For a small servo motor we need the driving pulley of a 4:1 belt stage; the driven one has 72 teeth, 2GT profile, 2 mm pitch. Take the motor's front face as datum.

The shaft is 3.99 mm across and ends at 18.5 mm. From 3.5 mm on it has two flats at right angles, each 0.5 mm deep. The motor's pilot, 12.7 mm across, stands 2 mm high. Up to 7.7 mm the shaft runs inside an opening in the mounting plate, at least 13 mm wide. A key can reach the shaft there from one side only, at 5.7 mm.

The belt is 6 mm wide and runs from 10.5 to 16.5 mm. It must be guided on both sides by two rings, 0.8 mm thick with a 9.45 mm bore, which this part has to hold. Jam torque is 0.18 N m; rated speed is 3,900 rpm. Yearly need: 300.

A quarter of 72 teeth is 18, which makes the pulley only 11 mm across. Stock toothed bar in 6061 comes in that size, so the part is turned from it, bored 4 mm, tapped and anodised.

There is no length for a hub outside the belt, as the shaft ends 2 mm beyond it. The hub therefore points back toward the motor and sits inside the plate's opening. It is 8.4 mm across, which leaves over 2 mm all round, and it stops 1 mm short of the pilot.

Two M2 set screws at right angles stand 5.7 mm from the motor's face, in line with the key's way in. Each presses on its own flat. After the first is tight, a quarter turn of the shaft brings up the second.

The teeth are 7 mm wide. At each end a 9.2 mm seat takes a guide ring, and a lip staked out to 10.2 mm holds it.

The part in CadQuery (millimetres):

```python
"""Motor pulley. The motor's front face is at z = 5, and z points away from the motor."""

import math
import cadquery as cq

EDGE = 0.3  # edge break and lead-in
M2 = 2
BELT_PITCH = 2
BELT_BACK = 0.63
CORD_RISE = 0.254
TOOTH_H = 0.75
TOOTH_TIP_R = 0.555
TOOTH_FLANK_R = 1
TOOTH_FLANK_OFFSET = 0.4
GROOVE_PLAY, GROOVE_MOUTH_R = 0.04, 0.2  # the groove of stock 2GT pulley bar follows that tooth
SMALL_TEETH = 18
TEETH_FROM, TEETH_TO = 15, 22
FLANGE_T = 0.8
SMALL_SEAT_D = 9.2
SMALL_HUB_D = 8.4
SMALL_HUB_END = 8
STAKE_H, STAKE_LAP = 0.4, 0.5  # the lip that is staked over each flange
SMALL_SET_D = M2
SMALL_SET_Z = 10.7
SET_ANGLES = (90, 0)
MOTOR_BORE = 4


def pulley_r(teeth):
    return teeth * BELT_PITCH / math.tau - CORD_RISE


def belt_tooth(length, play=0):
    """A 2GT tooth, grown by play. It stands on the land at the origin, points to -x, and its foot reaches into the belt's back."""
    flank = TOOTH_FLANK_R + play
    half, foot = flank - TOOTH_FLANK_OFFSET, BELT_BACK / 2
    angle = math.atan2(TOOTH_H - TOOTH_TIP_R, TOOTH_FLANK_OFFSET)
    deep, blend = flank * math.sin(angle), flank * math.cos(angle) - TOOTH_FLANK_OFFSET
    mid_x, mid_y = -flank * math.sin(angle / 2), flank * math.cos(angle / 2) - TOOTH_FLANK_OFFSET
    return (
        cq.Workplane("XY")
        .moveTo(0, -half)
        .lineTo(foot, -half)
        .lineTo(foot, half)
        .lineTo(0, half)
        .threePointArc((mid_x, mid_y), (-deep, blend))
        .threePointArc((-TOOTH_H - play, 0), (-deep, -blend))
        .threePointArc((mid_x, -mid_y), (0, -half))
        .close()
        .extrude(length)
    )


def toothed_ring(teeth, bore_d):
    r, length = pulley_r(teeth), TEETH_TO - TEETH_FROM
    groove = belt_tooth(length, GROOVE_PLAY).val()
    plane = cq.Workplane("XY", origin=(0, 0, TEETH_FROM))
    grooves = plane.polarArray(r, 0, 360, teeth).eachpoint(lambda loc: groove.moved(loc), True)
    return (
        plane.circle(r).circle(bore_d / 2).extrude(length)
        .cut(grooves)
        .edges("|Z")
        .filter(lambda e: math.hypot(e.Center().x, e.Center().y) > r - GROOVE_MOUTH_R)
        .fillet(GROOVE_MOUTH_R)
    )


def flange_seat(seat_d, lip_d, z, way, staked):
    """From the teeth's end at z outward: the flange's seat and its lip, staked over or still upright."""
    seat, lip, face = seat_d / 2, lip_d / 2, z + way * FLANGE_T
    bead = seat + STAKE_LAP
    if staked:
        return [(seat, z), (seat, face), (bead, face), (bead, face + way * STAKE_H), (lip, face + way * STAKE_H)]
    top = face + way * round(STAKE_H * (bead**2 - lip**2) / (seat**2 - lip**2), 2)
    return [(seat, z), (seat, top), (lip, top)]


staked = True

bore, hub, floor = MOTOR_BORE / 2, SMALL_HUB_D / 2, TEETH_TO + FLANGE_T
core = (
    cq.Workplane("XZ")
    .polyline([
        (bore, SMALL_HUB_END + EDGE), (bore + EDGE, SMALL_HUB_END), (hub - EDGE, SMALL_HUB_END), (hub, SMALL_HUB_END + EDGE),
        *reversed(flange_seat(SMALL_SEAT_D, SMALL_HUB_D, TEETH_FROM, -1, staked)),
        *flange_seat(SMALL_SEAT_D, SMALL_HUB_D, TEETH_TO, 1, staked), (hub, floor), (bore, floor),
    ])
    .close()
    .revolve(360, (0, 0), (0, 1))
)
pulley = toothed_ring(SMALL_TEETH, MOTOR_BORE).union(core)

set_hole = cq.Workplane("YZ", origin=(0, 0, SMALL_SET_Z)).circle(SMALL_SET_D / 2).extrude(SMALL_HUB_D)
for angle in SET_ANGLES:
    pulley = pulley.cut(set_hole.rotate((0, 0, 0), (0, 0, 1), angle))

result = pulley
```
